- The pin on which a drone's propeller blade folds by hand and against which it pulls in flight.
- Datum: the hub's top face, z = 0; z up along the pivot.
- Hub: aluminium, 5 mm thick, 7.0 mm reamed hole from z = −5 to 0.
- Strap above the blade: aluminium, 3 mm thick, 7.0 mm reamed hole.
- Between them: a nylon blade root 6.5 mm thick and two 0.5 mm washers, all with 10.2 mm bores. They need 0.3 mm to swell and must never be squeezed.
- An M5 bolt through the pivot pulls hub and strap together.
- Load: 1.8 kN sideways at full speed, shared by hub and strap.
- Wet with spray.
- 2,400 a year.

The bolt must be tight and the blade free, so the sleeve sets the gap. Its 10 mm body is 7.8 mm long between shoulders: 6.5 for the root, 1.0 for the washers and 0.3 to spare. Hub and strap clamp metal to metal on those shoulders.

A 6.94 mm spigot at each end enters the reamed holes and takes the pull, which a bolt in clearance holes would take only by friction. Each spigot carries about 0.9 kN on 17.4 mm², or 52 MPa in shear. Both are 0.3 mm shorter than their plates, so bolt head and nut washer bear on the plates and not on the sleeve's ends.

The bore is 5.1 mm for the M5 bolt. Stainless 303 turns freely and stands the spray. The sleeve is turned, drilled and parted from bar; the second spigot is turned in a collet.

CAD program (FreeCAD, mm):

```python
"""Pivot sleeve."""

import math
import FreeCAD as App
import Part
from FreeCAD import Vector

HUB_T = 5
STRAP_T = 3
ROOT_T = 6.5
PIVOT_BORE = 5.1
PIVOT_SLEEVE_D = 10
PIVOT_HOLE = 7
SPIGOT_PLAY = 0.06
SPIGOT_SHORT = 0.3
WASHER_T = 0.5
BLADE_PLAY = 0.3
PIVOT_GAP = ROOT_T + 2 * WASHER_T + BLADE_PLAY


def turn(profile):
    """Revolves a closed profile of (radius, length) points about Z."""
    points = [Vector(r, 0, s) for r, s in profile]
    section = Part.Face(Part.makePolygon(points + points[:1]))
    return section.revolve(Vector(0, 0, 0), Vector(0, 0, 1), 360)


def spigot(shoulder, length):
    """One end of the pivot sleeve, from its tip to its shoulder."""
    r, tip, back = (PIVOT_HOLE - SPIGOT_PLAY) / 2, shoulder + length, math.copysign(SPIGOT_SHORT, length)
    return [(r - SPIGOT_SHORT, tip), (r, tip - back), (r, shoulder), (PIVOT_SLEEVE_D / 2, shoulder)]


HUB_SPIGOT, STRAP_SPIGOT = spigot(0, SPIGOT_SHORT - HUB_T), spigot(PIVOT_GAP, STRAP_T - SPIGOT_SHORT)

sleeve = turn([(PIVOT_BORE / 2, HUB_SPIGOT[0][1]), *HUB_SPIGOT, *STRAP_SPIGOT[::-1], (PIVOT_BORE / 2, STRAP_SPIGOT[0][1])])

result = sleeve
Part.show(result)
```
